- Carries and drives the linked track of a small robot. Two of the four are driven, two run free; one design is to serve as both.
- Track: 14 links go round a whole wheel, resting on a 29 mm radius. Each has a tooth 2.1 mm wide at its base and 1.5 high, with 20 degree flanks, and two lugs 12.8 mm apart that straddle the wheel.
- Driven: a hub with a flange 22 mm across, a pilot 7.8 mm across and 2 long, and two M4 threads on an 8 mm radius.
- Free: two flanged ball bearings, 8 mm outside, 2.4 mm of each inside the wheel, one from each face.
- Load: 40 N across the axle when a pupil leans on the robot; 8 N of track pull.
- Classroom floors, knocks.
- 8,000 a year, in a bright colour.

At 8,000 a year, with teeth all round the rim, this is a moulding. ABS is tough enough for knocks, holds its size for the bearings and takes colour.

The wheel is 58 mm across and 12 mm wide, which leaves 0.4 mm to each lug. The rim has 56 gaps, of which every fourth takes a link's tooth. A gap is 2.3 mm wide and 1.8 deep, so the tooth has 0.2 mm of play across and 0.3 below it.

The bore does both jobs. Two 7.92 mm seats, 2.6 mm long, grip the 8 mm bearings, and the inner one also centres the hub's pilot. Between them the bore narrows to 7.2 mm. Eight 4.2 mm holes on the 8 mm radius take the hub's screws.

Between the 24 mm boss and the 3.6 mm rim lies a 2 mm web with eight spokes, 1.6 mm thick and 10 high. They stiffen it with far less plastic than a solid wheel. At three quarters of the web's thickness, where about 0.6 is the usual limit, they may still leave faint sink marks on its flat inner face, where these do no harm. Eight 5 mm windows pierce the web. Half to one degree of draft frees it from the mould; the bearing seats and the windows are straight, but short enough to come free.

The part in FreeCAD (millimetres):

```python
"""Wheel."""

import math
import FreeCAD as App
import Part
from FreeCAD import Vector

GRID = 8
KIT_HOLE = 4.2  # clears M4
DRAFT, LEAST_DRAFT = 1, 0.5
WALL, ROOT_R = 2, 0.8  # of the mouldings, and their inside corners
WHEEL_D, WHEEL_W = 58, 12
WHEEL_TEETH, TOOTH_GAP_W, TOOTH_GAP_DEEP = 56, 2.3, 1.8  # every fourth gap drives a link's tooth
WHEEL_RIM, WHEEL_BOSS_D = 3.6, 24
WHEEL_BORE, WHEEL_SEAT_L, WHEEL_WAIST_D = 7.92, 2.6, 7.2  # two seats that grip 8 mm bearings
SPOKES, SPOKE_T, SPOKE_H = 8, 1.6, 10
WINDOW_D, WINDOW_R = 5, 19
BREAK = 0.3  # lead-in chamfer of the bearing seats; the cutter of the gaps stands out as far past the rim
PRESSURE = 20


def taper(height, angle=DRAFT):
    return height * math.tan(math.radians(angle))


def polar(shape, count, start=0):
    return [shape.rotated(Vector(0, 0, 0), Vector(0, 0, 1), start + i * 360 / count) for i in range(count)]


def spoke_outline(z, inset):
    x1, x2 = spoke_mid - spoke_l / 2 + inset, spoke_mid + spoke_l / 2 - inset
    y = SPOKE_T / 2 - inset
    return Part.makePolygon([Vector(x1, -y, z), Vector(x2, -y, z), Vector(x2, y, z), Vector(x1, y, z), Vector(x1, -y, z)])


def gap_outline(z, offset):
    points = []
    for x, s in ((BREAK + offset, -1), (BREAK + offset, 1), (-TOOTH_GAP_DEEP - offset, 1), (-TOOTH_GAP_DEEP - offset, -1)):
        half = TOOTH_GAP_W / 2 + taper(x, PRESSURE) + offset / math.cos(math.radians(PRESSURE))
        points.append(Vector(WHEEL_D / 2 + x, s * half, z))
    return Part.makePolygon(points + points[:1])


lean, rim_r = taper(WHEEL_W, LEAST_DRAFT), WHEEL_D / 2 - WHEEL_RIM
spoke_mid, spoke_l = (rim_r + WHEEL_BOSS_D / 2) / 2, rim_r - WHEEL_BOSS_D / 2 + 1.5

# boss, web and rim
profile = [Vector(x, 0, z) for x, z in (
    (WHEEL_BORE / 2, 0), (WHEEL_D / 2, 0), (WHEEL_D / 2 - lean, WHEEL_W), (rim_r + 2 * lean, WHEEL_W), (rim_r, WALL), (WHEEL_BOSS_D / 2 + 2 * lean, WALL),
    (WHEEL_BOSS_D / 2, WHEEL_W), (WHEEL_BORE / 2, WHEEL_W), (WHEEL_BORE / 2, WHEEL_W - WHEEL_SEAT_L), (WHEEL_WAIST_D / 2 + lean, WHEEL_W - WHEEL_SEAT_L),
    (WHEEL_WAIST_D / 2, WHEEL_SEAT_L), (WHEEL_BORE / 2, WHEEL_SEAT_L))]
wheel = Part.Face(Part.makePolygon(profile + profile[:1])).revolve(Vector(0, 0, 0), Vector(0, 0, 1), 360)
roots = [e for e in wheel.Edges if isinstance(e.Curve, Part.Circle) and abs(e.CenterOfMass.z - WALL) < 0.01]
wheel = wheel.makeFillet(ROOT_R, roots)
seats = [e for e in wheel.Edges if isinstance(e.Curve, Part.Circle) and abs(e.Curve.Radius - WHEEL_BORE / 2) < 0.01]
seats.sort(key=lambda e: e.CenterOfMass.z)
wheel = wheel.makeChamfer(BREAK, [seats[0], seats[-1]])

spoke = Part.makeLoft([spoke_outline(0, 0), spoke_outline(SPOKE_H, taper(SPOKE_H))], True, True)
wheel = wheel.fuse(polar(spoke, SPOKES)).removeSplitter()

gap = Part.makeLoft([gap_outline(0, 0), gap_outline(WHEEL_W, lean)], True, True)
wheel = wheel.cut(polar(gap, WHEEL_TEETH))

kit_hole = Part.makeCone(KIT_HOLE / 2, KIT_HOLE / 2 + lean, WHEEL_W, Vector(GRID, 0, 0))
wheel = wheel.cut(polar(kit_hole, 8))

window = Part.makeCylinder(WINDOW_D / 2, WALL, Vector(WINDOW_R, 0, 0))
wheel = wheel.cut(polar(window, SPOKES, 180 / SPOKES))

result = wheel
Part.show(result)
```
